Children switch a small toy on and off through this cap, which brings a tiny slide switch out to the surface. Distances run outward from the switch's middle.

- The switch's knob is 1.3 mm wide, 0.8 mm high and ends at 3.8 mm. It slides 1.5 mm sideways.
- The circuit board lies 0.7 mm above the knob's centre line. Its edge is at 1.8 mm.
- The housing's wall runs from 3.9 to 5.1 mm. Its opening will be cut to suit the cap.
- A fingertip must find and move the cap.
- It must not come out if pulled: it is a small part in a toy.
- It goes onto the knob before the board is fitted from above.
- 100,000 a year.

The cap must be taller than the gap under the board, so it starts at 2 mm, just beyond the board's edge. It ends at 6.3 mm and so stands about 1.2 mm proud of the wall. The body is 3 mm wide and 2.4 mm high, with two grooves in its end for grip and rounded outer corners.

A socket 1.8 mm deep takes the knob to its end. It is 0.04 mm tighter than the knob each way and flares at the mouth, so the cap presses on without glue. Around it 0.8 mm of material remains.

The press fit alone shouldn't have to resist a child. A tab hangs 1 mm below the body, 0.3 mm behind the wall, and catches there when the cap is pulled. It drops in from above together with the board.

I mould it in acetal, which gives a little at the press fit and slides freely in the opening.

The model, in CadQuery:

```python
"""Switch cap. Pressed on the switch's knob. It stands over 1 mm proud of the housing's wall, and its tab hangs behind that wall.
y runs outward from the cap's inner end, which lies 2 mm from the switch's middle; z runs up from the knob's centre line."""

import cadquery as cq

SWITCH = (6.7, 2.6, 1.4)
KNOB = (1.3, 2.5, 0.8)
CAP, CAP_FROM, CAP_TAB = (3, 4.3, 2.4), 2, (0.7, 1.6, 1)  # its tab: from and to along the cap, and depth


def knob_outline(plane, k):
    """The knob's section with each side moved outward by k."""
    return plane.rect(KNOB[0] + 2 * k, KNOB[2] + 2 * k)


width, length, tall = CAP
socket = SWITCH[1] / 2 + KNOB[1] - CAP_FROM

cap = cq.Workplane("XY").box(*CAP, centered=(True, False, True)).edges("|Z and >Y").fillet(0.3)

tab = (
    cq.Workplane("XY")
    .center(0, (CAP_TAB[0] + CAP_TAB[1]) / 2)
    .rect(width, CAP_TAB[1] - CAP_TAB[0])
    .extrude(-tall / 2 - CAP_TAB[2])
)
grip = (
    cq.Workplane("XY")
    .pushPoints([(x, length) for x in (-0.55, 0.55)])
    .circle(0.25)
    .extrude(tall / 2, both=True)
)

bore = knob_outline(cq.Workplane("XZ"), -0.02).extrude(-socket)
mouth = knob_outline(cq.Workplane("XZ", origin=(0, 0.15, 0)), -0.02).workplane(offset=0.15)
mouth = knob_outline(mouth, 0.1).loft(ruled=True)

result = cap.union(tab).cut(grip).cut(bore).cut(mouth)
```
